Background: a vertical M10 × 1.5 stainless screw, turned by hand, lifts a saddle that carries a welding gun. This nut joins the two.

- The screw's axis runs 6.05 mm behind the saddle's flat rear face.
- The saddle has a round hole, 12 mm in diameter and 8 mm deep, square to that face and to the screw.
- Saddle and screw are guided separately, so the nut must not bind if they are slightly out of parallel.
- Room: a channel 20 mm wide, whose floor is 14 mm behind the saddle's face.
- Load: 45 N of weight along the screw, always downward, moved by up to 85 mm.
- Little grease, some dust.
- Yearly need: 300.

Binding is the risk here, not load. So the nut is a round piece whose spigot turns freely in the saddle's hole, with the thread crossing it at right angles. The nut can then swing sideways into line with the screw, and the screw keeps it in place; fore and aft only the thread's play helps.

The spigot is 11.98 mm in diameter and 7 mm long, 1 mm short of the hole's floor, so the shoulder seats first. The body is 16 mm in diameter, which leaves 2 mm on each side in the channel and 3 mm of metal beside the M10 thread. It is 13.5 mm long and stays 0.5 mm off the channel's floor. The thread runs through the full 16 mm, more than ten turns at the middle.

Phosphor bronze runs on stainless steel without seizing when grease is short. The piece is turned from bar; the cross thread is drilled and tapped in a jig, which holds its distance from the shoulder.

The part in build123d (millimetres):

```python
"""Lead nut. Its spigot points along -z and turns freely in the saddle, so that the thread, which crosses it along x, lines up with the screw."""

import math
from build123d import *

X = Vector(1, 0, 0)
EDGE = 0.5
DRILL_POINT = 140
RUN = 0.05
SLIP = 0.02
SLIDE_T = 26
DOVETAIL_DEPTH = 7
SCREW_X = -SLIDE_T / 2
SCREW_D = 10
NUT_D = 16
NUT_L = 13.5
NUT_SPIGOT = (12, 7)


def on(point, axis, x=None):
    """A place at point whose z runs along axis."""
    return Plane(point, x_dir=x, z_dir=axis).location


def contour(points, edge=0.0):
    """The half section of a round piece, (radius, z) anticlockwise; square outside corners are broken by edge."""
    out = []
    for before, corner, after in zip(points[-1:] + points[:-1], points, points[1:] + points[:1]):
        p, a, b = Vector(corner), Vector(corner) - Vector(before), Vector(after) - Vector(corner)
        if edge and corner[0] > 0 and a.cross(b).Z > 0 and abs(a.dot(b)) < 1e-6 and min(a.length, b.length) > 2 * edge:
            out += [p - a.normalized() * edge, p + b.normalized() * edge]
        else:
            out.append(p)
    with BuildSketch(Plane.XZ) as sketch:
        Polygon(*out, align=None)
    return sketch.sketch


def stepped(start, *steps, bore=0.0, edge=EDGE):
    """The half section of a shaft from z = start through steps of (diameter, z of its end)."""
    points, z = [(bore / 2, start)], start
    for d, end in steps:
        points += [(d / 2, z), (d / 2, end)]
        z = end
    return contour(points + [(bore / 2, z)], edge)


def hole(spots, out, *wall):
    """Cuts holes whose wall runs through (diameter, depth) points."""
    points = [(0, 0, 0)] + [(d / 2, 0, -depth) for d, depth in wall] + ([(0, 0, -wall[-1][1])] if wall[-1][0] else [])
    tool = Solid.revolve(Face(Wire.make_polygon(points)), 360, Axis.Z)
    add([on(spot, out) * tool for spot in spots], mode=Mode.SUBTRACT)


def point_of(d):
    return d / 2 / math.tan(math.radians(DRILL_POINT / 2))


def drilled(spots, out, d, depth, blind=False):
    hole(spots, out, (d, 0), (d, depth), *([(0, depth + point_of(d))] if blind else []))


def threaded(spots, out, d, depth):
    """A thread right through."""
    drilled(spots, out, d, depth)


DOVETAIL_FLOOR = DOVETAIL_DEPTH - SLIDE_T
SADDLE_BACK = DOVETAIL_FLOOR - RUN

with BuildPart() as p:
    revolve(stepped(-NUT_SPIGOT[1], (NUT_SPIGOT[0] - SLIP, 0), (NUT_D, NUT_L)), Axis.Z)
    threaded([(NUT_D / 2, 0, SCREW_X - SADDLE_BACK)], X, SCREW_D, NUT_D)

result = p.part
```
